Behind a robot's beam, a chamber with a warm stepper motor and cables has to be closed, yet opened again when a dealer changes a cable; 150 machines are built a year. Seen from the middle of the beam's back, which is 620 mm long and 124 high, the chamber is open along its whole length and 31 mm up and down, and flat bands above and below it have M3 threads at 0 and ±290 mm along, ±45 mm up. The motor's side lies only 1.3 mm inside this face near one end, and 0.3 mm if the motor is drawn back by the full 1 mm that its slots give for tensioning the belt. Someone moving the machine may press there with 20 N.

A flat plate does this, provided that it doesn't touch the motor. In 1.5 mm steel, 20 N midway between the upper and lower screws bends it by about 0.06 mm over their 90 mm, a fifth of the 0.3 mm of room that is left with the motor drawn fully back.

It is laser cut to the beam's full outline, with 2 mm corners, and powder coated. No bends are needed, because the bands support both long edges.

Six 3.4 mm holes match the threads. The middle pair halves the free length, so the long edges stay down on the bands. The cover comes away with one key and leaves the whole chamber open.

The model, in FreeCAD:

```python
"""Beam rear cover. Closes the chamber of X motor and cables."""

import FreeCAD as App
import Part
from FreeCAD import Vector

Z = Vector(0, 0, 1)


def grid(xs, ys, zs):
    """Every point with one of these x, y and z."""
    xs, ys, zs = ([v] if isinstance(v, (int, float)) else v for v in (xs, ys, zs))
    return [Vector(x, y, z) for x in xs for y in ys for z in zs]


def pm(half, middle=0):
    """The two places that lie half to either side of the middle."""
    return middle - half, middle + half


def moved(points, by):
    return [p + by for p in points]


CLEARANCE = {3: 3.4, 4: 4.5, 5: 5.5, 6: 6.6, 8: 9.0}
SHEET = 1.5
KIT_HALF = 310
COLUMN_D = 100
BEAM_V = 62
BEAM_FRONT = 7
BEAM_BACK = BEAM_FRONT - COLUMN_D
BEAM_REAR_SCREWS = grid((-290, 0, 290), pm(45), BEAM_BACK)


def rods(d, points, way, length):
    """Cylinders that stand on the points and run that way."""
    return [Part.makeCylinder(d / 2, length, p, way) for p in points]


def holes(shape, d, points, face, depth):
    """Holes into the face that looks that way."""
    return shape.cut(rods(d, points, face * -1, depth))


cover = Part.makeBox(2 * KIT_HALF, 2 * BEAM_V, SHEET, Vector(-KIT_HALF, -BEAM_V, -SHEET))
corners = [e for e in cover.Edges if e.BoundBox.ZLength > SHEET / 2]
cover = cover.makeFillet(2, corners)
cover = holes(cover, CLEARANCE[3], moved(BEAM_REAR_SCREWS, Z * -BEAM_BACK), Z, SHEET)

result = cover
Part.show(result)
```
